- Weather cover over the electronics of a six-armed spraying drone; it lifts straight off for service with the arms in place.
- Datum: body centre, in the plane of the arms (z = 0). The body is eight-sided: sides at x = ±128, ends at y = ±153, slanted faces 165 mm from the centre. Above z = 0 its walls lean in 3°. Its halves meet at z = 0.
- Six 35 mm arm tubes leave every 60°, starting along x. Each carries a rubber grommet 51.8 mm wide.
- Contents: controller 72 × 53 mm at the centre, up to z = 49; regulator 47 × 34 mm at y = 48, up to z = 55; modules at y = ±111, up to z = 38.
- A 2.4 GHz receiver works inside.
- Four 2.9 mm screws enter the body at x = ±128, y = ±55, z = 12.
- A camera housing fixes to the front by two screws from inside, 32 mm apart at z = 2; its lead enters at x = 7, z = 14.
- A foam strip 14 mm wide, stuck under the roof along its edge, seals on the body's rim, whose top is at z = 24.
- Sun, pesticide, rain.
- 300 a year.

The receiver rules out carbon or metal, and the sun favours ASA. At 300 a year a large injection mould is hard to justify, so I vacuum form a 1.8 mm shell over a one-sided tool. The skirt leans 3° like the body, which also releases it from the tool.

The roof stands at about z = 61 to 65 over the regulator, to clear it, rises to 68 in two crests at x = ±62, and falls to about 40 toward the sides, where little stands beneath.

The hem reaches z = −23, well past the joint between the body's halves. Six arches of 26 mm radius are routed down through the hem, so the shell lifts off over the tubes while the grommets fill the openings. The front stands at y = −160, 7 mm clear of the body, which leaves room for the heads of the camera's screws. All screw holes are drilled in a jig after forming.

CAD program (CadQuery, mm):

```python
"""Canopy."""

from math import cos, radians, sin, tan
import cadquery as cq

Z = cq.Vector(0, 0, 1)
SIDES = (1, -1)
PASS = 3.2


def corners(x, y):
    return [(x, y), (-x, y), (-x, -y), (x, -y)]


def polar(r, angle):
    return r * cos(radians(angle)), r * sin(radians(angle))


def lean(height, angle):
    return height * tan(radians(angle))


ARMS = range(6)  # anticlockwise from the right arm
ARM_STEP = 60
BODY_SIDE = 128
BODY_SLANT = 165
BODY_H = 24
BODY_DRAFT = 3
ARM_MOUTH = [BODY_SLANT if k % 3 else BODY_SIDE for k in ARMS]
CAMERA_LEAD_X = 7
CAMERA_LEAD_Z = 14
CANOPY_NOSE, CANOPY_PLAY, CANOPY_HEM = 160, 0.1, -23
CANOPY_WALL, CANOPY_SKIRT = 1.8, 2.05  # the whole shell is drawn 1.8 thick; the 2.05 only sets where the holes start
CANOPY_CORNER, CANOPY_EDGE, ARCH_R = 16, 6, 26
ROOF_X = (0, 36, 62, 77, 93, 114, 140)
ROOF = {  # y: heights at ROOF_X; a spine with two crests, and a scoop on each side
    -175: (32, 32, 32, 31, 30, 29, 27),
    -140: (42, 42, 42, 41, 39, 36, 32),
    -105: (50, 50, 52, 50, 47, 42, 35),
    -70: (56, 57, 60, 57, 50, 44, 36),
    -35: (61, 62, 65, 55, 43, 40, 37),
    0: (64, 65, 68, 55, 42, 40, 38),
    35: (64, 65, 68, 55, 42, 41, 38),
    70: (60, 61, 63, 53, 42, 41, 38),
    105: (51, 52, 53, 48, 42, 41, 38),
    140: (42, 42, 42, 41, 39, 37, 34),
    175: (32, 32, 32, 32, 31, 30, 28),
}
CANOPY_SCREWS, CANOPY_SCREW_Z = corners(BODY_SIDE, 55), 12
NOSE_Z = 2
NOSE_SCREW_X = 16


def drill(at, along, d, depth):
    """The cutter for a plain hole; it starts 0.5 outside the surface."""
    along = cq.Vector(*along).normalized()
    return cq.Workplane(cq.Solid.makeCylinder(d / 2, depth + 0.5, cq.Vector(*at) - along * 0.5, along))


def octagon(z, nose, grow, radius):
    """The plan of body and canopy at the height z; their walls lean in by the draft."""
    grow -= lean(z, BODY_DRAFT)
    side, slant, nose = BODY_SIDE + grow, BODY_SLANT + grow, nose + grow
    across, along = polar(1, ARM_STEP)
    a, b = (side, (slant - side * across) / along), ((slant - nose * along) / across, nose)
    half = [a, b, (-b[0], b[1]), (-a[0], a[1])]
    points = [(s * x, s * y) for s in SIDES for x, y in half]
    return cq.Sketch().polygon([*points, points[0]]).vertices().fillet(radius + grow)


def skirt_holes(grow, d, depth):
    """Holes for the canopy's screws, square to the leaning side walls."""
    out = BODY_SIDE + grow - lean(CANOPY_SCREW_Z, BODY_DRAFT)
    return [((out * x / BODY_SIDE, y, CANOPY_SCREW_Z + lean(grow, BODY_DRAFT)), (-x / BODY_SIDE, 0, -lean(1, BODY_DRAFT)), d, depth)
            for x, y in CANOPY_SCREWS]


CANOPY_SKIN = CANOPY_PLAY + CANOPY_SKIRT
NOSE_Y = lean(NOSE_Z, BODY_DRAFT) - CANOPY_NOSE - CANOPY_SKIN
CANOPY_HOLES = [*skirt_holes(CANOPY_SKIN, PASS, 3),
                ((CAMERA_LEAD_X, -CANOPY_NOSE - CANOPY_SKIN, CAMERA_LEAD_Z), (0, 1, 0), 7, 4),
                *[((s * NOSE_SCREW_X, NOSE_Y, NOSE_Z), (0, 1, -lean(1, BODY_DRAFT)), PASS, 3) for s in SIDES]]


def canopy_form(skin, hem):
    """The solid under the canopy's inner face (skin 0) or outer face, down to the hem."""
    sections = []
    for y, heights in ROOF.items():
        right = list(zip(ROOF_X, heights))
        outer = cq.Edge.makeSpline([cq.Vector(x, z) for x, z in [(-x, z) for x, z in right[:0:-1]] + right])
        crown = [outer.positionAt(u) + Z.cross(outer.tangentAt(u)) * (skin - CANOPY_WALL) for u in (i / 28 for i in range(29))]
        sections.append(
            cq.Workplane("XZ", origin=(0, y, 0))
            .spline([(p.x, p.y) for p in crown])
            .lineTo(ROOF_X[-1], hem - 5)
            .lineTo(-ROOF_X[-1], hem - 5)
            .close()
            .val()
        )
    walls = (
        cq.Workplane("XY", origin=(0, 0, hem))
        .placeSketch(octagon(hem, CANOPY_NOSE, CANOPY_PLAY + skin, CANOPY_CORNER))
        .extrude(80 - hem, taper=BODY_DRAFT)
    )
    return (
        cq.Workplane(cq.Solid.makeLoft(sections))
        .intersect(walls)
        .edges()
        .filter(lambda e: e.BoundingBox().zmin > BODY_H)
        .fillet(CANOPY_EDGE + skin)
    )


def arch(mouth, radius, hem):
    return (
        cq.Workplane("YZ", origin=(mouth, 0, 0))
        .moveTo(-radius, 0)
        .lineTo(-radius, hem)
        .lineTo(radius, hem)
        .lineTo(radius, 0)
        .threePointArc((0, radius), (-radius, 0))
        .close()
        .extrude(6, both=True)
    )


canopy = canopy_form(CANOPY_WALL, CANOPY_HEM).cut(canopy_form(0, CANOPY_HEM - 5))
for k in ARMS:
    canopy = canopy.cut(arch(ARM_MOUTH[k], ARCH_R, CANOPY_HEM - 1).rotate((0, 0, 0), (0, 0, 1), k * ARM_STEP))
for hole in CANOPY_HOLES:
    canopy = canopy.cut(drill(*hole))

result = canopy
```
